A flat plywood board, 420 by 290 mm, is held on a table by a single clamp of 1.2 kN and must neither slide nor mark the table. Design the layer between the two. The clamp bears 30 mm in front of the board's back edge. The load is 100 N from a participant's wrist, either sideways or upward; upward it acts 140 mm in front of the back edge. Six screw pockets, 19 mm across, open in the board's underside on a 60 mm circle, centred 195 mm from the left edge and 45 mm from the back, the first to the right of that centre, 15° from the long edge toward the back as seen from above, and the rest every 60°. They must stay reachable. The room is dry and indoors; the yearly need is five.

Grip and an even spread of the clamp's force both call for something soft with high friction. I use self-adhesive cellular natural rubber of a non-staining grade, 1.5 mm thick, cut by laser. Ordinary natural rubber can stain a lacquered table on which it stays clamped. Lacquers differ, so an offcut is to be tried on the table first. With friction of 0.8 the clamp gives 0.8 × 1200 = 960 N against straight sliding, far above 100 N; twisting about the clamp takes up part of that and is to be tested.

The back edge matters most, because an upward pull tips the board about it. With the mat flush there, the clamp resists with 1200 × 0.03 = 36 N m against 100 × 0.14 = 14. Set in by 10 mm, it would resist with only 24. The other three edges do stand in 10 mm, which makes the mat 400 × 280 mm, with 5 mm corner radii.

Six 20 mm holes clear the 19 mm pockets, so the screws can be tightened with the mat in place. They leave 10 mm of rubber between neighbours and 6 mm at the back edge.

CAD program (build123d, mm):

```python
"""Grip mat, seen from above: the origin is the centre of the pocket circle, x runs to the right and y to the back edge.
z = 0 lies on the table; the adhesive face is on top. The sheet is cellular natural rubber of a non-staining grade."""

import math
from build123d import *

BOARD_L = 420
BOARD_W = 290
BOARD_LEFT, BOARD_BACK = 195, 45  # from the centre of the pocket circle to the board's left and back edges
MAT_T, MAT_INSET, MAT_R, MAT_HOLE = 1.5, 10, 5, 20  # flush with the back edge, on which the board would tip, and set in from the others; its holes leave the screws free
BOLT_R = 30
BOLT_ANGLES = range(15, 360, 60)


def polar(radius, angle, z=0):
    return Vector(radius * math.cos(math.radians(angle)), radius * math.sin(math.radians(angle)), z)


BOLTS = [polar(BOLT_R, a) for a in BOLT_ANGLES]

with BuildPart() as mat:
    with BuildSketch():
        with Locations((MAT_INSET - BOARD_LEFT, BOARD_BACK)):
            RectangleRounded(BOARD_L - 2 * MAT_INSET, BOARD_W - MAT_INSET, MAT_R, align=(Align.MIN, Align.MAX))
        with Locations(*BOLTS):
            Circle(MAT_HOLE / 2, mode=Mode.SUBTRACT)
    extrude(amount=MAT_T)

result = mat.part
```
